This plate carries a delivery robot's mast. Datum is its centre, x across, y along.

On top stand two columns, 192 x 40 mm, at y ±233, each held from below by four M6 screws (132 x 18 mm pattern). Each brings down 500 N and, when someone pushes the mast, 71 N m about x. Four 16 mm posts with M6 threads carry the plate at x ±130, y ±125. A moulded cover, 508 x 394 mm inside with bowed ends, wraps it from below; its M4 inserts lie at x ±106, y ±240, and their 525 mm diagonal scatters by 1.1 mm either way. The cover's service opening, 200 x 380 mm with a 3 mm collar, stays clear; a lid rests on the collar, flush with the plate. Cables rise at x 0 (26 mm grommet) and x ±90.5 (8 mm) under each column. A mat covers the top between the columns, to y ±211. 1,500 a year.

The service opening leaves a frame, and its side rails do the work. Each rail takes half a column's load, 250 N at 108 mm from the post, plus half of its 71 N m: about 62 N m. At the post the rail is 92 mm wide, less 13.4 for the countersink. In 6 mm S235 that gives 62 N m / 472 mm³ = 131 MPa. In 4 mm it would be near 295 and yield.

The plate is laser-cut, 506 x 392 mm, and powder coated. Its opening is 208 x 388 mm, so the lid's edge overlaps the collar.

Post and cover screws are countersunk: the mat lies flat over the posts' screws, and the cover's end flush beside the columns. The cover's four screws sit in countersunk slots with 1.5 mm of travel, milled to point at the plate's centre. Across that scatter the screws meet their inserts and the cover stays centred.

The outline lies 1 mm inside the cover all round, to suit the smallest covers. 1.1 mm in 525 is 1.06 mm in the cover's 508, and the draft of its walls takes another 0.2 at the plate's underside. That leaves 506.7 mm for a plate of 506, or 506.2 with its coat: 0.5 mm to spare. With only 0.5 mm all round, the plate would be 507.2 mm with its coat, and 0.5 mm too long.

The part in build123d (millimetres):

```python
"""Deck plate."""

import math
from build123d import *

CLEAR = {3: 3.4, 4: 4.5, 5: 5.5, 6: 6.6, 10: 10.5}  # clearance holes
SINK = {4: 8.96, 6: 13.44}  # countersinks for ISO 10642 screws
PLATE_T = 6
SIDES = (1, -1)  # left, right
ENDS = (-1, 1)  # front, rear
HATCH_X = 100
HATCH_FRONT = -190
DECK_HATCH_REAR = 190
HATCH_R = 10
HATCH_LAP = 4
POST_X = 130
POST_Y = 125
GROMMET_HOLE = 26
LEAD_HOLE = 8
DECK_PLAN = (514, 400, 86, 4000)
DECK_WALL = 3
DECK_SCREWS = (212, 480)
DECK_SLOT = 1.5  # travel of each cover screw toward the middle: the moulding's diagonal scatters by 1.1 either way
TRAY_L = 424
SHIM_T = 1
COLUMN_W = 192
COLUMN_D = 40
COLUMN_FACE = TRAY_L / 2 + SHIM_T
COLUMN_Y = COLUMN_FACE + COLUMN_D / 2
PORTS = (132, 18)


def grid(width, length, x=0, y=0):
    """The four corners of a bolt pattern, the front pair first."""
    return [(x + s * width / 2, y + e * length / 2) for e in ENDS for s in SIDES]


POSTS = grid(2 * POST_X, 2 * POST_Y)
COLUMN_HOLES = [p for e in ENDS for p in grid(*PORTS, y=e * COLUMN_Y)]
LIGHT_LEADS = grid(COLUMN_W - 11, 2 * COLUMN_Y)


def plan(length, width, corner, bow, inset=0):
    """Outline of cover and plate: straight sides, round corners, bowed ends."""
    cx = width / 2 - corner
    turn = math.asin(cx / (bow - corner))
    cy, r = length / 2 - bow + (bow - corner) * math.cos(turn), corner - inset
    tx, ty = cx + r * math.sin(turn), cy + r * math.cos(turn)
    with BuildSketch() as outline:
        with BuildLine():
            for k in SIDES:
                Line((k * (cx + r), -k * cy), (k * (cx + r), k * cy))
                RadiusArc((k * (cx + r), k * cy), (k * tx, k * ty), -r)
                ThreePointArc((k * tx, k * ty), (0, k * (length / 2 - inset)), (-k * tx, k * ty))
                RadiusArc((-k * tx, k * ty), (-k * (cx + r), k * cy), -r)
        make_face()
    return outline.sketch


def holes(points, d):
    """Round holes, as a sketch to cut with."""
    with BuildSketch() as pattern:
        with Locations(*points):
            Circle(d / 2)
    return pattern.sketch


def windows(*spans, grow=0, radius=HATCH_R):
    """One opening with round corners, joined from these (x from, to, y from, to), and so much larger all round."""
    with BuildSketch() as opening:
        for x0, x1, y0, y1 in spans:
            with Locations(((x0 + x1) / 2, (y0 + y1) / 2)):
                Rectangle(x1 - x0 + 2 * grow, y1 - y0 + 2 * grow)
        fillet(opening.vertices(), radius + grow)
    return opening.sketch


def deck_hatch(grow=0):
    return windows((-HATCH_X, HATCH_X, HATCH_FRONT, DECK_HATCH_REAR), grow=grow)


def deck_blank():
    with BuildPart() as blank:
        with BuildSketch():
            add(plan(*DECK_PLAN, DECK_WALL + 1))  # room for the smallest cover, its draft and the coat
            add(holes(COLUMN_HOLES + POSTS, CLEAR[6]), mode=Mode.SUBTRACT)
            add(deck_hatch(HATCH_LAP), mode=Mode.SUBTRACT)
            add(holes([(0, e * COLUMN_Y) for e in ENDS], GROMMET_HOLE), mode=Mode.SUBTRACT)
            add(holes(LIGHT_LEADS, LEAD_HOLE), mode=Mode.SUBTRACT)
        extrude(amount=PLATE_T)
    return blank.part


def cover_slots(width):
    """The slots of the cover's screws point at the middle, so the cover stays centred however much it has shrunk."""
    with BuildSketch() as slots:
        for x, y in grid(*DECK_SCREWS):
            with Locations((x, y)):
                SlotCenterToCenter(DECK_SLOT, width, rotation=math.degrees(math.atan2(y, x)))
    return slots.sketch


with BuildPart() as plate:
    add(deck_blank())
    with Locations(*[(x, y, PLATE_T) for x, y in POSTS]):
        CounterSinkHole(CLEAR[6] / 2, SINK[6] / 2, counter_sink_angle=90)
    extrude(cover_slots(CLEAR[4]), PLATE_T, mode=Mode.SUBTRACT)
    extrude(Pos(0, 0, PLATE_T) * cover_slots(SINK[4]), (CLEAR[4] - SINK[4]) / 2, taper=45, mode=Mode.SUBTRACT)

result = plate.part
```
